A drum motor's rotor needs the short-circuited winding in which the stator's two-pole, 50 Hz field drives its current. It fills 18 closed slots in a laminated core 80 mm long, each slot the outline round two circles, of 0.84 mm radius at 14.6 mm from the axis and 1.79 mm radius at 20.1 mm, twisted by 15 degrees from end to end; beyond the core, the shaft is up to 23 mm across and the standing winding heads leave a 48 mm bore. The core's outside is afterwards ground to 45.4 mm and the rotor balanced; it runs in oil and must still turn at 2,130 rpm or more under 1.27 Nm, in 1,500 motors a year.

Twisted, closed slots can't take ready-made bars, so the cage is die-cast through the core, and bars and end rings come out as one piece without joints.

The end rings are sized by their current. With 18 bars and two poles a ring carries 1 / (2 sin 10°) = 2.9 times the current of a bar. A bar has 20.8 mm², so a ring needs 60 mm² for the same current density. At 9 mm high and 8 to 9 mm wide it has 76 mm², and some can be drilled away for balance.

The rings taper on both sides so that they leave the die. At 44.4 mm they stay 0.5 mm inside the core's edge, out of the grinding wheel's way, and 1.8 mm clear of the winding heads.

A380 casts well but conducts less well than pure aluminium. I estimate 2,500 rpm at full torque, still to be tested, with 1.27 Nm x 52.4 rad/s = 67 W of heat. A 99.7% aluminium would run cooler, if a founder will pour it.

The model, in build123d:

```python
"""Rotor cage."""

import math
from build123d import *

STACK = 80
SLOTS = 24
BARS, BAR_CENTRES, ROTOR_TOOTH, END_RING_L = 18, (14.6, 20.1), 3.4, 9
SKEW = 360 / SLOTS  # the bars twist by one stator slot


class R(float):
    """A corner that is rounded; a plain number is a chamfer."""


def section(points):
    """Half section of a round piece, from corners (diameter, z) or (diameter, z, chamfer)."""
    with BuildSketch() as half:
        Polygon(*[(p[0] / 2, p[1]) for p in points], align=None)
        for d, z, size in [p for p in points if len(p) == 3]:
            (fillet if isinstance(size, R) else chamfer)(half.vertices().sort_by_distance((d / 2, z))[0], size)
    return Plane.XZ * half.face()


def polar(r, angle):
    return r * math.cos(math.radians(angle)), r * math.sin(math.radians(angle))


def spaced(count, first=0):
    return [first + 360 * i / count for i in range(count)]


def rotor_bars():
    """Drop-shaped, between parallel teeth."""
    lean = 180 / BARS
    ends = [(r, r * math.sin(math.radians(lean)) - ROTOR_TOOTH / 2) for r in BAR_CENTRES]
    flank = [Vector(r, 0) + Vector(polar(radius, 90 + lean)) for r, radius in ends]
    with BuildSketch() as drop:
        Polygon(*[(p.X, -p.Y) for p in flank], *[(p.X, p.Y) for p in flank[::-1]], align=None)
        for r, radius in ends:
            with Locations((r, 0)):
                Circle(radius)
    bar = Solid.extrude_linear_with_rotation(drop.face(), (0, 0, 0), (0, 0, STACK), SKEW)
    return [Rot(0, 0, a) * bar for a in spaced(BARS)]


END_RING = [(26.4, 0), (44.4, 0), (43.6, END_RING_L, R(1)), (27.6, END_RING_L, R(1))]  # drilled where the rotor's balance asks
END_RINGS = [[(d, STACK + z, *r) for d, z, *r in END_RING], [(d, -z, *r) for d, z, *r in END_RING]]

with BuildPart() as cage:
    add(rotor_bars())
    for ring in END_RINGS:
        revolve(section(ring), Axis.Z)

result = cage.part
```
